- Joins a screw-down front foot to the base plate of a rolling laboratory cabinet. Two per cabinet, 1,200 a year.
- Heights count from the floor. The base plate is 2 mm stainless sheet, its underside at 63 mm.
- The foot has an M10 x 1.5 stem. When it stands on the floor the stem ends at 48 mm and the foot's body at 26 mm.
- The foot must screw up 4 mm, so that the cabinet can roll, and down a few millimetres for levelling.
- The plate's folded skirt passes 20 mm from the foot's axis on two sides.
- A castor rail, 13 mm deep, is welded across under the plate, 36 mm behind the foot's axis. Two M5 nuts also sit under the plate: one 14 mm outward and 12 mm forward of the axis, the other 10 mm outward and 26 mm behind it.
- The full cabinet weighs 200 kg. On an uneven floor one foot may carry half, 1,000 N, with 300 N sideways at the floor when the cabinet is pushed.
- Floors are mopped, and solvent may drip.

The 2 mm plate would give an M10 thread only 1.3 turns, so the thread needs a body of its own under the plate. I turn it from 18 mm stainless 304 bar: it welds straight to the stainless plate and needs no coating.

At 28 mm long it reaches down to 35 mm. That engages 13 mm of stem when the foot stands on the floor, and stays 5 mm clear of the foot's body when raised. The thread is 17 mm deep: those 13 mm plus the 4 mm of lift. The 8.5 mm core hole runs right through, so chips fall out.

The sideways push gives 300 x 63 = 18,900 Nmm at the weld. In the socket, a ring of 18 over 8.5 mm (544 mm³), that is 35 MPa. In a 2 mm fillet weld round its outside (1.4 mm throat, 388 mm³) it is 49 MPa.

The 2 mm plate alone is too weak. Even if it were clamped all round at 20 mm, the push would bend it at the socket's edge with 18,900 / (2π x 9) x (20² - 9²) / (20² + 9²) = 222 Nmm per mm, or 6 x 222 / 2² = 330 MPa. The 1,000 N adds 120 MPa. That makes 450 MPa, over twice the 210 MPa or so at which 304 yields: the plate would stay bent and the foot would lean. So I ask the base plate's designer for a 6 mm stainless plate round each socket, flat against the base plate. It reaches to the skirt on both sides, to the castor rail and 40 mm inward of the axis, and is welded to skirt, rail and socket. It is cut clear of the two nuts; at the forward one the corner is open to 6.5 mm from the nut's axis, for a socket spanner. Its upper edges are bevelled 3 mm at skirt, rail and socket, to clear the skirt's bend and the welds that hold rail and socket to the base plate. Suppose that only the front skirt and the castor rail carry it, 20 and 36 mm from the axis, and neither clamps it. Then the 1,000 N bends it with 1,000 x 20 x 36 / 56 = 12,900 Nmm, and the push adds up to 18,900 x 36 / 56 = 12,150 Nmm. On the 33 mm of its width that socket and bevels leave whole (33 x 6² / 6 = 198 mm³) that is 127 MPa, about 60% of the yield. The socket passes through this plate and stands 22 mm out below it.

CAD program (CadQuery, mm):

```python
"""Foot socket. z = 0 is its lower end, 35 mm above the floor; its upper end is welded to the base plate and to a 6 mm plate under it."""

import cadquery as cq

SOCKET_D = 18
SOCKET_H = 28
SOCKET_DEPTH = 17

result = (
    cq.Workplane("XY")
    .circle(SOCKET_D / 2)
    .circle(8.5 / 2)
    .extrude(SOCKET_H)
    .cut(cq.Workplane("XY").circle(10 / 2).extrude(SOCKET_DEPTH))  # M10
)
```
